- The coloured part of an android's eye, pupil included. It has to look deep and wet from a metre away.
- Datum: the centre of the eyeball, which has a radius of 12; the eye looks to -y.
- The eyeball has a round recess, 13.1 across, with a flat floor at y = -9.2. In the floor's middle is a hole 4.7 across, through the 1.5 mm wall into the ball's hollow, where the eye's pivot pin runs.
- A fixed lower lid begins at a radius of 12.3, and the eye turns 25° to each side behind it. Nothing may stand out of the ball.
- No load but a fingertip.
- 80,000 a year, two in each head.

Depth comes from a clear material with a tint, so this is acrylic, moulded with a polished front.

The front continues the ball's 12 mm radius, so it slips past the lid with the same 0.3 mm gap as the ball. The disc is 13 mm across, 0.05 mm free all round in its recess. It is 2.8 mm thick in the middle and still 0.9 at the rim, enough to fill and not chip.

A peg behind, 4.6 across and 1.2 long, centres it in the floor's hole. It ends 0.3 short of the hollow, with nothing behind it to meet, so the disc seats on its flat. The glue goes into that last 0.3 mm, through the ball's open back and before the ball is put on its pivot pin. On the flat it would show through the clear disc and lift it out of the ball. It goes in sparingly, since what runs into the hollow could reach the pin's holes. The peg's end is also hidden, which makes it the place for the gate.

The pupil is a round well from the front, 4.6 across and 1.7 deep. It leaves 1.1 mm of disc and the peg behind it, and is blackened inside, so that it reads as a dark pupil.

The part in CadQuery (millimetres):

```python
"""Iris."""

import math
import cadquery as cq

DRAFT = 1
EYE_R = 12
IRIS_D = 13
IRIS_SEAT = -9.2
IRIS_PEG = 4.6
PUPIL_D, PUPIL_DEEP = 4.6, 1.7


def front(y):
    """Sketch plane with x, z as drawn; it faces forward, to -y."""
    return cq.Workplane("XZ", origin=(0, y, 0))


def make_iris():
    """The tinted cap of the eye, on its locating peg; the pupil is a shallow well."""
    cap = front(IRIS_SEAT).circle(IRIS_D / 2).extrude(IRIS_SEAT + EYE_R + 1)
    peg = front(IRIS_SEAT).circle(IRIS_PEG / 2).extrude(-1.2)
    tip = PUPIL_D / 2 - PUPIL_DEEP * math.tan(math.radians(DRAFT))
    pupil = cq.Solid.makeCone(
        PUPIL_D / 2, tip, PUPIL_DEEP, cq.Vector(0, -EYE_R, 0), cq.Vector(0, 1, 0)
    )
    return front(0).sphere(EYE_R).intersect(cap).union(peg).cut(pupil)


result = make_iris()
```
